A toothed belt runs along the right side of a robot's forearm, between a motor and the wrist. It needs a removable guard that keeps out dust and oil mist and stands knocks.

- The side face has corners at (75, 64), (−318, 64), (−386, −76) and (75, −62), from the wrist axis, with radii of 60, 26, 26 and 60. Its edge runs 1.8 mm inside them. The guard should end flush with it.
- M4 threads in the face at (65, 0), (−50, 54), (−218, 54), (−323, 30), (−359, −45), (−218, −61) and (−50, −56).
- A seal 1 mm thick lies between.
- Pulleys of 61 mm at (0, 0) and (−265, 0) stand 32 mm above the face. A mirrored guard covers the left side, where the pulleys stand up to 38.
- No screw head may stand out.

300 a year.

A deep, rounded tray with seven screw bosses is awkward in sheet, and at 300 a year a die-casting tool would see little use. So it is sand-cast in A356, with its rim faced flat for the seal.

It is 45 high with 5 mm walls. With the seal, the inside is 41 above the arm's face: 9 mm clear of the pulleys here and 3 on the left, so both sides share one depth. The walls lean by 1.5° for the pattern, and the top edge has a 14 mm radius, with 9 inside to keep the wall even.

Each boss runs into the side wall, so metal feeds it and no thin gap is left in the sand. The screws sit in wells, 8 across and 14 deep, which hide their 7 mm heads and leave 31 mm under them. An M4 × 40 then reaches 8 mm into the arm. Paint finishes the outside.

The part in CadQuery (millimetres):

```python
"""Right cover."""

import math
import cadquery as cq

DRAFT = 1.5
CLEARANCE = {3: 3.4, 4: 4.5, 5: 5.5, 6: 6.6, 8: 9, 10: 11, 12: 13.5, 16: 18}
FOREARM = [(75, 64, 60), (-318, 64, 26), (-386, -76, 26), (75, -62, 60)]  # x, y, radius of the corner, from the wrist axis
FOREARM_HALF = 70
COVER_HIGH, COVER_WALL, COVER_ROUND, COVER_GRIP, COVER_BOSS_D = 45, 5, 14, 31, 14
COVER_SCREWS = [(65, 0), (-50, 54), (-218, 54), (-323, 30), (-359, -45), (-218, -61), (-50, -56)]
# the point of the forearm's outline nearest to each screw
COVER_BOSS_ROOTS = [
    (75, 0),
    (-50, 64),
    (-218, 64),
    (-332.3164, 34.5251),
    (-369.0948, -42.5313),
    (-217.6997, -70.8889),
    (-49.7028, -65.7871),
]
LEAN = math.tan(math.radians(DRAFT))


def blended(points, inset=0):
    """An outline through points (x, y, radius of the corner), drawn in by `inset`."""
    face = cq.Face.makeFromWires(cq.Wire.makePolygon([cq.Vector(x, y, 0) for x, y, _ in points], close=True))
    for x, y, radius in points:
        corner = min(face.Vertices(), key=lambda v: (v.Center() - cq.Vector(x, y, 0)).Length)
        face = face.fillet2D(radius, [corner])
    return cq.Workplane("XY").newObject([face.outerWire()]).toPending().offset2D(-inset)


COVER_INSET = FOREARM_HALF * LEAN


def cover_skin():
    """The right belt cover; the left one is its mirror image."""
    return (
        blended(FOREARM, COVER_INSET)
        .extrude(COVER_HIGH, taper=DRAFT)
        .faces(">Z")
        .edges()
        .fillet(COVER_ROUND)
    )


def cover_room():
    room = (
        blended(FOREARM, COVER_INSET + COVER_WALL)
        .extrude(COVER_HIGH - COVER_WALL, taper=DRAFT)
        .faces(">Z")
        .edges()
        .fillet(COVER_ROUND - COVER_WALL)
    )
    width = COVER_BOSS_D - 2
    for (x, y), (root_x, root_y) in zip(COVER_SCREWS, COVER_BOSS_ROOTS):  # each boss runs square into the wall
        dx, dy = x - root_x, y - root_y
        boss = (
            cq.Workplane("XY")
            .pushPoints([(root_x, root_y)])
            .slot2D(2 * math.hypot(dx, dy) + width, width, math.degrees(math.atan2(dy, dx)))
            .extrude(COVER_HIGH, taper=-DRAFT)
        )
        room = room.cut(boss)
    return room


def make_right_cover():
    return (
        cover_skin()
        .cut(cover_room())
        .faces(">Z")
        .workplane(origin=(0, 0, COVER_HIGH))
        .pushPoints(COVER_SCREWS)
        .cboreHole(CLEARANCE[4], 8, COVER_HIGH - COVER_GRIP)
    )


result = make_right_cover()
```
